Please design the cross member of a stiffening frame that is bonded under a plastic hatch lid. The frame has two parallel rails of 15 mm square aluminium tube, 1.5 mm wall, with centre lines at Y ±112 mm. Three cross members join them, welded at both ends, and their top faces must lie flush with the rails' to be bonded to the lid.

A rubber strap hooks on a post above the middle of each rail and pulls it outward with 105 N, along a line 13.5 mm above the tube's centre. The frame drops into the hatch opening each time the lid closes. It lives in damp, salty air. We need 120 a year, cut and welded by hand.

This piece holds the two rails together against the straps and keeps the lid flat. I use the rails' own section, 15 mm square 6063-T6 tube with a 1.5 mm wall: the faces come out flush and the welder joins equal walls.

The rails' inner faces are 2 × 112 − 15 = 209 mm apart, so the tube is sawn square to 209 mm. If one rib took a whole strap pull, its 81 mm² would see 1.3 MPa in tension. The 13.5 mm offset adds 1.4 N m, or about 4 MPa on a section modulus of 332 mm³. The section is therefore set by stiffness and by matching the rails, not by strength.

Once both ends are welded against the rails the tube is closed. A 3 mm hole in the middle of the lower wall lets hot gas out during welding. It faces away from the bonded side, so adhesive doesn't block it.

The part in CadQuery (millimetres):

```python
"""Lid rib. It is drawn along X, and turned to lie along Y in the frame; z = 0 is the top face, which is bonded to the lid."""

import cadquery as cq

FRAME_TUBE = 15
FRAME_WALL = 1.5
FRAME_R = 0.5
VENT_D = 3
KEEPER_Y = 112
RIB_L = 2 * KEEPER_Y - FRAME_TUBE


def frame_tube(length):
    """A square tube along X that hangs under z = 0."""
    middle = cq.Workplane("XY", origin=(0, 0, -FRAME_TUBE / 2))
    bore = FRAME_TUBE - 2 * FRAME_WALL
    return (
        middle.box(length, FRAME_TUBE, FRAME_TUBE)
        .edges("|X")
        .fillet(FRAME_R)
        .cut(middle.box(length, bore, bore))
    )


rib = (
    frame_tube(RIB_L)
    .faces("<Z")
    .workplane(origin=(0, 0, -FRAME_TUBE))
    .hole(VENT_D, FRAME_TUBE / 2)
)

result = rib
```
